We need the fixed foot of a table-top robot arm, 500 a year, for a dry room. Heights are from the table, positions from the vertical turning axis, x forward.

- Table: four M8 on a 135 mm square; two 6 mm pins, 10 high, at x 49, y ±72. Fixtures leave 180 mm width.
- Turning gear's fixed ring: 70 mm across, face at 126, sixteen M3 on a 62 mm circle, two 3 mm pins at y ±31.
- Motor unit, from below: 51 mm spigot, 76 mm flange against a face at 120, four M3 on 69 mm; it hangs to 13.
- Turret: a 168 mm rim turning at 156. Its stop lug hangs to 149, from 85.5 to 99 mm radius, and sweeps over the rear box.
- Cable tray round the motor: floor at 12, up to 143 mm across, M3 at x −52, y ±32.
- Connector plate: 108 by 126 mm, at x −140, centred at 73; six M3 at y ±48, heights 17, 73 and 129.
- Floor plate under the motor: 100 mm across, against a face at 7, four M3 on 90 mm.
- Cable clamp behind the motor housing: two M3 at x −49, y −12.5, heights 21 and 51.
- Earth screw: M3 in the front edge, at x 80, height 14, on bare metal.
- Box roof: two M5 screws at x −95, y ±43, seated at 143.
- End stop: two M5 at x −109, y ±9.5, height 148. An overrun loads it with an estimated 5 kN at 93 mm radius.

The foot has to be a hollow column, a rear box and a motor housing in one. Sand-cast A356-T6 gives that with cores, at a volume too low for dies. Walls are 5 mm, and most milled faces carry 2 mm of stock.

A pedestal of 96 mm outside and 83 mm bore stands in the middle. The motor goes up inside it, and a 6 mm deck at its top takes gear ring and motor flange from opposite sides. A collar 3 mm high, bored 0.02 over the ring, centres the gear. Between pedestal and column wall lies a trough 24 mm wide for the cable tray.

The stop's 5 kN at 93 mm is 465 N m. At the four table bolts, 95 mm out, that is about 1.2 kN each sideways, a light load for feet 15 mm thick with a gusset at each corner.

The column is 154 mm across and the foot 160, inside the 180 allowed. The column flares to 168 only at the rim, to meet the turret with a 1 mm gap.

The model, in build123d:

```python
"""Base."""

import functools
import math
from collections import namedtuple
from build123d import *

STOCK = 2
GRINDING_STOCK = 0.4
DRAFT = math.tan(math.radians(1.2))
LEAD_IN = 0.5
CLOSE_PLAY = 0.02  # of the gear's fixed ring in the pedestal's collar
PITCH = {2: 0.4, 2.5: 0.45, 3: 0.5, 4: 0.7, 5: 0.8, 8: 1.25}
CLEAR = {2: 2.4, 2.5: 2.9, 3: 3.4, 4: 4.5, 5: 5.5}
FOOT, FOOT_R, FOOT_TOP, FOOT_BOLTS, FOOT_HOLE = 160, 10, 15, 135, 10
FOOT_PINS = [(49, 72), (49, -72)]
FOOT_PIN_D = 6
EARTH_Z = 14
COLUMN_R, RIM_R, BASE_FLOOR, BASE_HEIGHT, BASE_WALL = 77, 84, 7, 155, 5
BOX_REAR, BOX_HALF = 140, 56.5
BOX_EDGE = 1  # a cast chamfer round the connector plate's seat
BOX_SIDE = [(-30, 24, 16), (-30, 132, 16), (-80, 132, 16), (-170, 118, 16), (-170, 24, 16)]
PEDESTAL_D, PEDESTAL_BORE = 96, 83
PEDESTAL_TOP, PEDESTAL_DECK, PEDESTAL_PILOT, COLLAR_D, COLLAR_H = 126, 6, 51, 80, 3
BASE_CLAMP_AT = (-49, -12.5, 36)
PLATE_Z = 73
PLATE_SCREWS = [(x, y) for x in (-48, 48) for y in (-56, 0, 56)]
FLOOR_PLATE_D = 100
FLOOR_PLATE_BOLTS = 90
ROOF_SEAT, ROOF_SCREWS = 143, [(-95, 43), (-95, -43)]
STOP_Z = 148
STOP_SCREWS = [(-109, 9.5), (-109, -9.5)]
STOP_EAR = 5.5
Reducer = namedtuple("Reducer", "d bolts angles spline_d spline_bolts spline_angles teeth_d length flange spline_t shaft pins cord")  # cord: of the O-ring in the spline's face
TWELVE = range(0, 360, 30)
SIXTEEN = [22.5 * (k + 0.5) for k in range(16)]
SIZE_20 = Reducer(90, 84, TWELVE, 70, 62, SIXTEEN, 51, 33.5, 18, 10.5, 8, (45, 225), 1)
PIN_D = 3
Pulley = namedtuple("Pulley", "teeth pitch bore belt flanged", defaults=[False])
PULLEY_36 = Pulley(36, 3, 8, 6)
J1_ADAPTER_D = 76
J1_ADAPTER_BOLTS = 69
J1_TWIST = 45
Bearing = namedtuple("Bearing", "bore d width land grip flange", defaults=[0])  # C3 clearance; grip: of the outer ring, which keeps it tight in aluminium to 60 C; flange: its height and width
B688 = Bearing(8, 16, 5, 10.6, 0.01)
B6806 = Bearing(30, 42, 7, 33.8, 0.018, 1.5)
Seal = namedtuple("Seal", "shaft d width")
SEAL_10 = Seal(10, 18, 4)
PLUG_D = 8
Fork = namedtuple("Fork", "reducer face wall flange reach bearing seal support pulley far_wall")
J2_FORK = Fork(SIZE_20, 46, 8, 5, 36, B688, SEAL_10, B6806, PULLEY_36, 8)
TRAY_SCREWS = [(-52, 32), (-52, -32)]


def polar(r, angle):
    return r * math.cos(math.radians(angle)), r * math.sin(math.radians(angle))


def bolt_circle(d, angles):
    return [polar(d / 2, a) for a in angles]


def corners_of(w, h, x=0, y=0):
    return [(x + i * w / 2, y + j * h / 2) for i, j in ((-1, -1), (1, -1), (1, 1), (-1, 1))]


def rounded_box(w, h, r, x=0, y=0):
    return [(*p, r) for p in corners_of(w - 2 * r, h - 2 * r, x, y)]


SQUARE = (0, 90, 180, 270)
FOUR = (45, 135, 225, 315)
FRONT = (1, 0, 0)
REAR = (-1, 0, 0)
UP = (0, 0, 1)
DOWN = (0, 0, -1)


def facing(way, x=0, y=0, z=0):
    """The plane through a point whose normal looks that way."""
    return Plane((x, y, z), x_dir=(0, way[0], 0) if way[0] else (1, 0, 0), z_dir=way)


def bend(a, b, c, r):
    """Start, middle and end of the arc of radius r in the corner a-b-c."""
    u, v = (a - b).normalized(), (c - b).normalized()
    half = math.radians(u.get_angle(v)) / 2
    return b + u * (r / math.tan(half)), b + (u + v).normalized() * (r / math.sin(half) - r), b + v * (r / math.tan(half))


def polygon(points):
    """A face through corners (x, y) or (x, y, radius)."""
    at = [Vector(*p[:2]) for p in points]
    turns = [bend(at[k - 1], at[k], at[(k + 1) % len(at)], p[2]) if len(p) > 2 else (at[k],) for k, p in enumerate(points)]
    edges = []
    for turn, after in zip(turns, turns[1:] + turns[:1]):
        edges += [Edge.make_three_point_arc(*turn)] if len(turn) > 1 else []
        edges += [Edge.make_line(turn[-1], after[0])] if (turn[-1] - after[0]).length > 1e-6 else []
    return Face(Wire(edges))


def turned(profile, at=Plane.XY):
    """A profile of (radius, height) revolved about the plane's normal."""
    return at.location * Solid.revolve(Plane.XZ * polygon(profile), 360, Axis.Z)


def slab(points, z0, z1, at=Plane.XY):
    return Solid.extrude(at.offset(z0) * polygon(points), at.z_dir * (z1 - z0))


def rods(d, z0, z1, points=((0, 0),), at=Plane.XY):
    return [Solid.make_cylinder(d / 2, z1 - z0, Plane(at.from_local_coords((*p, z0)), at.x_dir, at.z_dir)) for p in points]


def tube(d, bore, z0, z1, at=Plane.XY):
    return turned([(bore / 2, z0), (d / 2, z0), (d / 2, z1), (bore / 2, z1)], at)


def tangents(circles, inset=0):
    """Start, end and outward normal of the straight run from each circle (x, y, radius) to the next, anticlockwise."""
    rounds, runs = [(Vector(x, y), r - inset) for x, y, r in circles], []
    for (a, ra), (b, rb) in zip(rounds, rounds[1:] + rounds[:1]):
        way, lean = (b - a).normalized(), (ra - rb) / (b - a).length
        normal = way * lean + Vector(way.Y, -way.X) * math.sqrt(1 - lean**2)
        runs.append((a + normal * ra, b + normal * rb, normal))
    return runs


def outline(circles, inset=0):
    runs, edges = tangents(circles, inset), []
    for (_, last, normal), (start, end, _) in zip(runs[-1:] + runs, runs):
        edges += [Edge.make_tangent_arc(last, Vector(-normal.Y, normal.X), start), Edge.make_line(start, end)]
    return Wire(edges)


def lofted(circles, levels, at=Plane.XY, ruled=True):
    """A loft of one outline through levels of (height, inset)."""
    if len(levels) == 2 and levels[0][1] == levels[1][1]:
        return Solid.extrude(at.offset(levels[0][0]) * Face(outline(circles, levels[0][1])), at.z_dir * (levels[1][0] - levels[0][0]))
    return Solid.make_loft([at.offset(h) * outline(circles, inset) for h, inset in levels], ruled)


def across(circles, levels, ruled=True):
    """A side outline lofted along Y through levels of (y, inset)."""
    return lofted(circles, [(-y, inset) for y, inset in levels], Plane.XZ, ruled)


def drafted(circles, half, inset=0):
    """A side outline drawn to both sides of the parting plane, with draft."""
    return across(circles, [(-half, inset + half * DRAFT), (0, inset), (half, inset + half * DRAFT)])


def softened(solid, r, *levels):
    """The solid with its edges rounded in the planes y = level."""
    return solid.fillet(r, [e for e in solid.edges() if any(all(abs((e @ t).Y - y) < 1e-3 for t in (0, 0.5, 1)) for y in levels)])


def both_sides(shape):
    return [shape, shape.mirror(Plane.XZ)]


Pocket = namedtuple("Pocket", "name at corners cutter rise")  # all that a cutter sweeps inside the corners, from the plane up
Bore = namedtuple("Bore", "name at d depth rise cored fit", defaults=(0, False))  # cored: what is open before
Holes = namedtuple("Holes", "name at points kind d depth rise", defaults=(0,))  # kind: drill, ream, tap or spotface
BackChamfer = namedtuple("BackChamfer", "name at d depth")  # the lead-in on the far mouth of a bore
DRILL_POINT = math.tan(math.radians(20))


def drilled_size(cut):
    """Diameter and depth of the drill that goes before a tap or reamer."""
    if cut.kind == "tap":
        return cut.d - PITCH[cut.d], cut.depth + 2 * PITCH[cut.d]
    return (cut.d - 0.2, cut.depth + 1) if cut.kind == "ream" else (cut.d, cut.depth)


def removed_by(cut):
    if isinstance(cut, Pocket):
        return [lofted([(*p, cut.cutter / 2) for p in cut.corners], [(0, 0), (cut.rise, 0)], cut.at)]
    r = cut.d / 2
    if isinstance(cut, BackChamfer):
        return [turned([(0, 0), (r + cut.depth, 0), (r - cut.depth, 2 * cut.depth), (0, 2 * cut.depth)], cut.at)]
    if isinstance(cut, Bore):
        mouth = [(r, -LEAD_IN), (r + LEAD_IN, 0), (r + LEAD_IN, cut.rise)] if cut.fit else [(r, cut.rise)]
        return [turned([(0, -cut.depth), (r, -cut.depth), *mouth, (0, cut.rise)], cut.at)]
    d, depth = drilled_size(cut)
    tip = 0 if cut.kind == "spotface" else d / 2 * DRILL_POINT
    hole = turned([(0, -depth - tip), (d / 2, -depth), (d / 2, -cut.depth), (r, -cut.depth), (r, cut.rise), (0, cut.rise)])
    return [cut.at.location * Pos(*p) * hole for p in cut.points]


def pin_holes(name, face, size, depth, hand=1):
    """Two dowels clock each circular spline; hand is -1 where the tool comes from the spline's side."""
    return Holes(f"{name} spline dowels", face, bolt_circle(size.spline_bolts, [hand * a for a in size.pins]), "ream", PIN_D, depth + 1)


def pivot_size(fork):
    """Pilot, bolt circle, flange and bore of a hollow pivot."""
    bore = fork.support.bore
    return bore + 5, bore + 12, bore + 20, bore - 4


PLATE_FACE = facing(REAR, -BOX_REAR, 0, PLATE_Z)
STOP_FACE, ROOF_FACE = facing(UP, z=STOP_Z), facing(UP, z=ROOF_SEAT)
EARTH_THREAD = Holes("earth thread", facing(FRONT, FOOT / 2, 0, EARTH_Z), [(0, 0)], "tap", 3, 10)
FIXTURE_HOLES = Holes("fixture holes", facing(DOWN, z=BASE_FLOOR), bolt_circle(122, SQUARE), "drill", PLUG_D, BASE_WALL + 2)  # they hold the casting on the mill and are plugged
CLAMP_THREADS = Holes("harness clamp threads", facing(REAR, *BASE_CLAMP_AT), [(0, y) for _, y in bolt_circle(pivot_size(J2_FORK)[1], (45, -45))], "tap", 3, 6)


def base_skin(wall=0):
    """The flared column and the rear box; with a wall, the room inside them."""
    top = BASE_HEIGHT + STOCK + wall
    with BuildPart() as skin:
        add(softened(drafted(BOX_SIDE, BOX_HALF - wall, wall), 8 - wall, BOX_HALF - wall, wall - BOX_HALF))
        split(bisect_by=PLATE_FACE.offset(GRINDING_STOCK + wall), keep=Keep.BOTTOM)
        if not wall:
            chamfer(skin.faces().sort_by(Axis.X)[0].edges(), BOX_EDGE + GRINDING_STOCK)
        add(turned([(0, BASE_FLOOR + wall), (COLUMN_R - wall, BASE_FLOOR + wall), (COLUMN_R - wall, 126, 70), (RIM_R - wall, 145, 6), (RIM_R - wall, top), (0, top)]))
    return skin.part


def base_foot():
    """Four feet under a square flange, with a gusset at each corner and an arch on each side."""
    corner, bow = FOOT_BOLTS / math.sqrt(2), 700
    plan = [c for a in SQUARE for c in ((*polar(FOOT / 2 - bow, a), bow), (*polar(corner, a + 45), FOOT_R))]
    with BuildPart() as foot:
        add(turned([(0, -STOCK), (115, -STOCK), (115, FOOT_TOP + 1), (70, 21), (0, 21)]))
        add([turned([(0, 14), (40, 14), (25, 27, 30), (12, 52), (0, 52)], facing(UP, *p)) for p in bolt_circle(124, FOUR)])
        add(drafted(rounded_box(84, 50, 12, 0, 12), FOOT / 2 + 2))
        add(lofted(plan, [(-STOCK, 0), (60, 0)]), mode=Mode.INTERSECT)
        add(both_sides(across(rounded_box(72, 50, 7, 0, 5), [(40, 1), (FOOT / 2 + 2, 0)])), mode=Mode.SUBTRACT)
        add(slab([(-52, -4), (52, -4), (38, BASE_FLOOR, 12), (-38, BASE_FLOOR, 12)], -90, 90, Plane.YZ), mode=Mode.SUBTRACT)
    return foot.part


@functools.cache
def base_casting():
    with BuildPart() as base:
        add(base_skin())
        add(base_foot())
        add(base_skin(BASE_WALL), mode=Mode.SUBTRACT)
        # The pedestal carries the turning gear of the vertical axis, J1; the cables run in their tray in the trough round it.
        r, deck = PEDESTAL_D / 2, PEDESTAL_TOP - PEDESTAL_DECK - STOCK
        add(turned([(0, BASE_FLOOR - STOCK), (r + 3, BASE_FLOOR - STOCK), (r + 3, 12), (r, 15), (r, PEDESTAL_TOP + STOCK), (0, PEDESTAL_TOP + STOCK)]))
        add(tube(COLLAR_D, SIZE_20.spline_d - 2 * STOCK, PEDESTAL_TOP, PEDESTAL_TOP + COLLAR_H + STOCK))
        add(slab(corners_of(11, 48, 0, -2), -9, 0, CLAMP_THREADS.at))
        add(turned([(0, 0), (PEDESTAL_BORE / 2, 0), (PEDESTAL_BORE / 2, deck, 4), (PEDESTAL_PILOT / 2 - STOCK, deck), (PEDESTAL_PILOT / 2 - STOCK, 130), (0, 130)]), mode=Mode.SUBTRACT)
        add(lofted(rounded_box(30, 62, 8, -9, 47), [(30, 0), (55, 0)], facing(REAR)), mode=Mode.SUBTRACT)
        add([lofted([(x, y, 5), (math.copysign(BOX_HALF - 6 - BOX_EDGE, x), y, 5)], [(-10, 0), (GRINDING_STOCK, 0)], PLATE_FACE) for x, y in PLATE_SCREWS])
        add(drafted([(-114, STOP_Z - 6.5, 2), (-82, STOP_Z - 3, 2), (-89, STOP_Z, STOCK), (-114, STOP_Z, STOCK)], STOP_SCREWS[0][1] + STOP_EAR + 1))
        add(rods(11, -14, -5, STOP_SCREWS, STOP_FACE) + rods(11, -8, -1, ROOF_SCREWS, ROOF_FACE))
    return base.part


def base_cuts():
    under, pedestal, collar = facing(DOWN), facing(UP, z=PEDESTAL_TOP), facing(UP, z=PEDESTAL_TOP + COLLAR_H)
    bolts, screws = corners_of(FOOT_BOLTS, FOOT_BOLTS), bolt_circle(SIZE_20.spline_bolts, SIXTEEN)
    return [FIXTURE_HOLES, EARTH_THREAD, CLAMP_THREADS, Pocket("feet", under, corners_of(FOOT - 30, FOOT - 30), 50, STOCK + 0.5),
            Bore("floor plate seat", facing(DOWN, z=BASE_FLOOR), FLOOR_PLATE_D + 4, 0, BASE_FLOOR + 0.5, PEDESTAL_BORE - 4),
            Holes("floor plate threads", facing(DOWN, z=BASE_FLOOR), bolt_circle(FLOOR_PLATE_BOLTS, FOUR), "tap", 3, 8),
            Holes("loop tray threads", facing(DOWN, z=BASE_FLOOR), TRAY_SCREWS, "tap", 3, BASE_WALL + 1.5),
            Holes("bolt holes", under, bolts, "drill", FOOT_HOLE, FOOT_TOP + 2), Holes("reference holes", under, FOOT_PINS, "ream", FOOT_PIN_D, 26),
            Bore("J1 adapter seat", facing(DOWN, z=PEDESTAL_TOP - PEDESTAL_DECK), J1_ADAPTER_D + 2, 0, STOCK + 1, PEDESTAL_PILOT - 6), BackChamfer("pedestal pilot", pedestal.offset(-PEDESTAL_DECK), PEDESTAL_PILOT, 1),
            Holes("room for the tap in the collar", pedestal, bolt_circle(J1_ADAPTER_BOLTS, FOUR), "spotface", 5, 0, COLLAR_H), Holes("J1 adapter threads", pedestal, bolt_circle(J1_ADAPTER_BOLTS, FOUR), "tap", 3, PEDESTAL_DECK + 1.5),
            Bore("rim", facing(UP, z=BASE_HEIGHT), 2 * RIM_R + 4, 0, STOCK + 0.5, 2 * RIM_R - 16), Bore("collar face", collar, COLLAR_D + 4, 0, STOCK + 0.5, PEDESTAL_PILOT),
            Bore("J1 spline seat", collar, SIZE_20.spline_d + CLOSE_PLAY, COLLAR_H, 0, PEDESTAL_PILOT - 6, True), pin_holes("J1", pedestal.rotated((0, 0, -J1_TWIST)), SIZE_20, PEDESTAL_DECK, -1),
            Bore("pedestal pilot", pedestal, PEDESTAL_PILOT, PEDESTAL_DECK + 2, 0, PEDESTAL_PILOT - 6, True), Holes("J1 spline screws", pedestal, screws, "drill", CLEAR[3], PEDESTAL_DECK + 2),
            Holes("bolt seats", facing(UP, z=FOOT_TOP), bolts, "spotface", 21, 0, 20),
            Pocket("stop seat", STOP_FACE, corners_of(25, 28, -102), 10, STOCK + 0.5), Holes("stop threads", STOP_FACE, STOP_SCREWS, "tap", 5, 16),
            Holes("roof screw seats", ROOF_FACE, ROOF_SCREWS, "spotface", 11, 0, 4), Holes("roof threads", ROOF_FACE, ROOF_SCREWS, "tap", 5, 10),
            Pocket("connector plate seat", PLATE_FACE, corners_of(90, 110), 50, STOCK + 0.5), Holes("connector plate threads", PLATE_FACE, PLATE_SCREWS, "tap", 3, 7)]


blank = base_casting()
cuts = base_cuts()

with BuildPart() as piece:
    add(blank)
    if cuts:
        add([solid for cut in cuts for solid in removed_by(cut)], mode=Mode.SUBTRACT)

result = piece.part
```
